A pipette user feels the end of the dose when a 7.2 mm collar on a 4 mm rod lands on this sprung part, and a harder push, up to 35 N, then moves it 2 mm. It rests up against a fixed face (the datum) with a 9 mm hole for the collar; below are the end of a fixed tube at −6 mm, 7.4 mm outside and 4.2 mm bore, and a spring of 12.5 mm outside diameter and 1.1 mm wire, 20 mm free, standing on a floor at −16 mm and needing 14 mm of length for its 13 N. The housing round it ends level with the datum, has a 15.6 mm bore, tapering to 15.3 mm, and is screwed up from below with the part lying on the free spring. 20,000 a year.

Acetal takes the repeated taps of the steel collar and slides on the rod without grease. The gate is on the rim, off both stop faces.

The rim is 15 mm across and 2 mm thick, which puts the spring at its 14 mm length. A 10 mm hub goes 2 mm further down and ends at −4 mm, so it meets the tube after 2 mm. Collar, hub and tube then line up, and the overload passes straight through in compression. On the collar's flat that is 35 N / 19 mm² = 1.8 MPa.

A skirt reaches 6 mm below the spring's seat. On the free spring the ring stands 6 mm higher, and the skirt is still 2 mm inside the housing. It therefore pilots the ring while the housing is screwed in. Its 12.9 mm inside centres the spring, and a 4.4 mm hole clears the rod.

CAD program (build123d, mm):

```python
"""Stop ring. Its hub's end lies on z = 0. The skirt is in the housing's bore even on the free spring, and pilots the ring while the housing is screwed in."""

import math
from build123d import *

DRAFT = 0.55  # degrees, on the long faces that a core or a mould half slides along
SLOPE = math.tan(math.radians(DRAFT))
PLAY = 0.2  # all round the rod, so 0.4 on the hole's diameter
ROD_D = 4
RING_D, RING_T, RING_HUB_D, RING_HUB_H, RING_SKIRT = 15, 2, 10, 2, 6
POCKET_D = 12.9


def half_section(*points, plane=Plane.XZ):
    """A section on an upright plane through (across, z) points; a third number rounds that corner."""
    with BuildSketch(plane) as section:
        Polygon(*[point[:2] for point in points], align=None)
        for x, z, radius in (point for point in points if len(point) == 3):
            fillet(section.vertices().sort_by_distance((x, z, 0))[0], radius)
    return section.sketch


hole, r, top, skirt = ROD_D / 2 + PLAY, RING_D / 2, RING_HUB_H + RING_T, RING_HUB_H - RING_SKIRT
with BuildPart() as ring:
    revolve(half_section(
        (hole, 0), (RING_HUB_D / 2 - 0.2, 0), (RING_HUB_D / 2, RING_HUB_H), (POCKET_D / 2, RING_HUB_H), (POCKET_D / 2 + RING_SKIRT * SLOPE, skirt),
        (r - RING_SKIRT * SLOPE, skirt, 0.4), (r, RING_HUB_H), (r, top), (hole, top)), Axis.Z)

result = ring.part
```
